Carries the motor of a drone's spinning-disc sprayer and leads liquid onto the disc.
- Datum: the motor's mounting face; z up along its shaft.
- Motor above: sealed, 36 mm across, 6.9 mm boss 0.5 mm high, 6 mm shaft downward, four M3 threads on a 25 mm circle.
- Cap above: 54 mm outside, 46 mm bore, rim at z = 0, three radial M3 screws at z = 5.
- Disc below: its cover has a 38 mm mouth at z = -35 and turns at up to 16,000 rpm.
- Hose elbow: M10 x 1, 7 mm long, from the side at z = -12; needs a flat seat 16 mm wide.
- Up to 8 L/min of farm chemicals, kept away from the motor.
- 800 a year.

Nearly all of it is round about the shaft, so it is turned from 6061-T6 bar in two chuckings; only the inlet and holes follow.

A 4 mm plate carries the motor and shields it from the liquid. Its 7 mm hole centres the boss and leaves 0.5 mm open round the shaft, so the plate is no seal: what splashes up there is kept out by the motor's own. Above it a ring 10 mm high fits between motor and cap: 37 mm inside, 45.9 mm outside, thick enough for the three radial threads.

Below the plate is a 32 mm chamber. Its wall is 9 mm thick, so after the flat seat is milled 7.5 mm remain for the elbow's 7 mm thread. Liquid enters from the side and runs down a thin skirt, 38 mm outside, that ends at z = -33. That is 2 mm above the spinning cover, so nothing rubs, and the 32 mm opening lets the liquid fall inside the 38 mm mouth.

CAD program (CadQuery, mm):

```python
"""Nozzle body. The origin lies on the shaft's axis, 242 mm above the motor's mounting face: the brief's z = 0 is z = -242 here."""

import cadquery as cq

CLEAR = {3: 3.4, 4: 4.5, 5: 5.5, 6: 6.6, 8: 9}
NOZZLE_SEAM = -242
NOZZLE_INLET = -254
NOZZLE_END = -275
NOZZLE_SCREW_Z = -237


def nozzle_screws(r, d, depth):
    """Radial holes from radius r towards the axis."""
    hole = cq.Workplane("YZ", origin=(r, 0, NOZZLE_SCREW_Z)).circle(d / 2).extrude(-depth)
    return [hole.rotate((0, 0, 0), (0, 0, 1), a) for a in (60, 180, 300)]


body = (
    cq.Workplane("XZ")
    .polyline([(3.5, NOZZLE_SEAM), (18.5, NOZZLE_SEAM), (18.5, NOZZLE_SEAM + 10), (22.45, NOZZLE_SEAM + 10), (22.95, NOZZLE_SEAM + 9.5),
               (22.95, NOZZLE_SEAM), (25, NOZZLE_SEAM), (25, NOZZLE_END + 9), (19, NOZZLE_END + 5), (19, NOZZLE_END),
               (16, NOZZLE_END), (16, NOZZLE_SEAM - 4), (3.5, NOZZLE_SEAM - 4)])
    .close()
    .revolve(360, (0, 0, 0), (0, 1, 0))
)
body = body.cut(
    cq.Workplane("XY", origin=(0, 0, NOZZLE_SEAM))
    .polarArray(12.5, 45, 360, 4)
    .circle(CLEAR[3] / 2)
    .extrude(-4)
)
for screw in nozzle_screws(23, 3, 5):
    body = body.cut(screw)

inlet = cq.Workplane("YZ", origin=(23.5, 0, NOZZLE_INLET))
body = body.cut(inlet.circle(16 / 2).extrude(5))
body = body.cut(inlet.circle(10 / 2).extrude(-10))  # M10 x 1 inlet

result = body
```
